Sixty of these are needed a year, two per machine, to add fixed mass at the rear of a motion table's tilting body. Each should weigh at least 0.3 kg. It sits on the flat floor of a round steel drum beside the encoder: measured from the drum's axis, it has the space between radii of 65 and 88, up to 50° either side of its own centre line, and 21 from floor to cover. The floor offers two M5 threads, 13 deep, at a radius of 77.5 and 30° either side. The drum tilts endlessly, so nothing may work loose into the encoder.

The free space is a piece of a ring, so the weight takes that shape. It is 19 wide on a mean radius of 77.5, with an 84° arc between its end centres and round ends that suit a milling cutter. It keeps 1 from the drum's wall and 3 from the inner limit. At 19 thick it stays 2 under the cover.

Mild steel S235 is dense enough. The volume is about 45 cm³, so the piece weighs 0.35 kg. It is milled from plate and zinc plated.

Two M5 screws hold it, set 60° apart so that it can't turn. Their heads sink 5.5 and stay under the top face. M5 x 25 screws pass 13.5 of weight and enter the drum by 11.5, inside its 13 deep threads. They are set with medium thread lock, so that they don't work loose as the drum tilts. The shape is symmetrical, so both places take the same piece.

CAD program (FreeCAD, mm):

```python
"""Balance weight."""

import math
import FreeCAD as App
import Part
from FreeCAD import Vector

CLEAR = {3: 3.4, 4: 4.5, 5: 5.5, 6: 6.6, 8: 9, 10: 11, 12: 13.5}
COUNTERBORE = {3: 6, 4: 7.5, 5: 9.5, 6: 11, 8: 14, 10: 17.5}


def polar(r, angle):
    return Vector(r * math.cos(math.radians(angle)), r * math.sin(math.radians(angle)), 0)


WEIGHT_PCD, WEIGHT_W, WEIGHT_ARC, WEIGHT_T, WEIGHT_SINK = 155, 19, 84, 19, 5.5
WEIGHT_SCREWS = [polar(WEIGHT_PCD / 2, 30), polar(WEIGHT_PCD / 2, -30)]


def through(d, depth, point, z):
    return Part.makeCylinder(d / 2, depth, point + Vector(0, 0, z - depth))


def counterbored(size, sink, depth, point, z):
    hole = through(CLEAR[size], depth, point, z)
    return hole.fuse(through(COUNTERBORE[size], sink, point, z))


def arc_slot(pcd, width, arc):
    r, w, a = pcd / 2, width / 2, arc / 2
    end_tip = polar(r, a) + polar(w, a + 90)
    start_tip = polar(r, -a) + polar(w, -a - 90)
    edges = [
        Part.Arc(polar(r + w, -a), polar(r + w, 0), polar(r + w, a)).toShape(),
        Part.Arc(polar(r + w, a), end_tip, polar(r - w, a)).toShape(),
        Part.Arc(polar(r - w, a), polar(r - w, 0), polar(r - w, -a)).toShape(),
        Part.Arc(polar(r - w, -a), start_tip, polar(r + w, -a)).toShape(),
    ]
    return Part.Face(Part.Wire(edges))


weight = arc_slot(WEIGHT_PCD, WEIGHT_W, WEIGHT_ARC).extrude(Vector(0, 0, WEIGHT_T))
for point in WEIGHT_SCREWS:
    weight = weight.cut(counterbored(5, WEIGHT_SINK, WEIGHT_T, point, WEIGHT_T))

result = weight.removeSplitter()
Part.show(result)
```
